Under the hull of an underwater vehicle hangs a thruster that pushes sideways. Please design its carrier, which spans the two side plates. Take z = 0 at the top of the thruster's foot, and y = 0 midway between the plates.

The foot is 26 mm wide in x and reaches from y = 50 to 92. It has four M3 threads at x = ±8, y = 59 and 83. The propeller's axis lies 43 mm below and gives 20 N along y, either way. The thruster weighs 0.7 kg, with its centre of gravity near the middle of the span.

The plates' inner faces are at y = ±115. Through each come two M5 screws from outside, at x = ±8, z = 17. Nobody can hold a nut on the inside.

The hull is a tube of 86 mm radius with its axis at z = 98, so there are only 12 mm of room at the middle. Used in sea water, 12 a year.

With 12 mm under the hull, a flat strip with its ends bent up is the natural shape. It is laser-cut from 4.76 mm 5052-H32, which bends well and stands sea water once anodised. About 7.5 mm stays free below the tube.

The thrust bends the strip with 20 × 43 = 860 N mm. The thruster's weight is 7 N in air. The far plate bears about half of it, 174 mm from the foot holes at y = 59, which adds 3.5 × 174 = 610 N mm. Across a pair of foot holes 25.2 mm of the 32 mm width is left, so the stress is (860 + 610) / 95 = 15 MPa, a tenth of the 160 MPa at which the sheet yields.

The legs rise 27 mm and lie flat on the plates. Their 6.4 mm holes take pressed-in M5 nuts, so the screws need no second hand. Such a nut, 8.7 mm across, reaches down to z = 12.6. The bend, with 7.2 mm inside radius, ends at z = 12.0, so the nut sits on flat metal. But the hole's edge is only 1.8 mm from the bend, and bending would pull a finished hole out of round, so that the nut grips poorly. The laser therefore cuts only 3 mm pilots there, which are drilled out to 6.4 mm after bending.

CAD program (CadQuery, mm):

```python
"""Lower bridge."""

import cadquery as cq

CLEAR = {2: 2.4, 3: 3.4, 4: 4.5, 5: 5.5, 10: 10.2, 16: 16.5}
SPAN = 230  # between the side plates
FOOT = 43
FOOT_HOLES = [(u, z) for z in (-9, -33) for u in (-8, 8)]
BRACKET_HOLES = [(u, v) for v in (-50, 50) for u in (-8, 8)]
SURGE_Z = 156
LOWER_SWAY_Y, LOWER_SWAY_Z = 50, 46
BRIDGE_W, BRIDGE_T, BRIDGE_BEND, CLINCH_HOLE = 32, 4.76, 7.2, 6.4
LOWER_BRIDGE_Z = LOWER_SWAY_Z + FOOT
LOWER_BRIDGE_LEG, LOWER_BRIDGE_HOLES = 27, [(u, SURGE_Z + v - LOWER_BRIDGE_Z) for u, v in BRACKET_HOLES[:2]]
LOWER_BRIDGE_FEET = [(u, LOWER_SWAY_Y - z) for u, z in FOOT_HOLES]


def bridge(leg, leg_holes, feet):
    """A strip across the frame: a thruster's foot lies on z = 0, and the legs rise to the side plates' screws."""
    inside = (
        cq.Workplane("XY", origin=(0, 0, BRIDGE_T))
        .box(BRIDGE_W, SPAN - 2 * BRIDGE_T, leg, centered=(True, True, False))
        .edges("|X and <Z")
        .fillet(BRIDGE_BEND)
    )
    return (
        cq.Workplane("XY")
        .box(BRIDGE_W, SPAN, leg, centered=(True, True, False))
        .edges("|X and <Z")
        .fillet(BRIDGE_BEND + BRIDGE_T)
        .cut(inside)
        .copyWorkplane(cq.Workplane("XY"))
        .pushPoints(feet)
        .circle(CLEAR[3] / 2)
        .cutThruAll()
        .copyWorkplane(cq.Workplane("XZ"))
        .pushPoints(leg_holes)
        .circle(CLINCH_HOLE / 2)
        .cutThruAll()
    )


LOWER_BRIDGE = (LOWER_BRIDGE_LEG, LOWER_BRIDGE_HOLES, LOWER_BRIDGE_FEET)

result = bridge(*LOWER_BRIDGE)
```
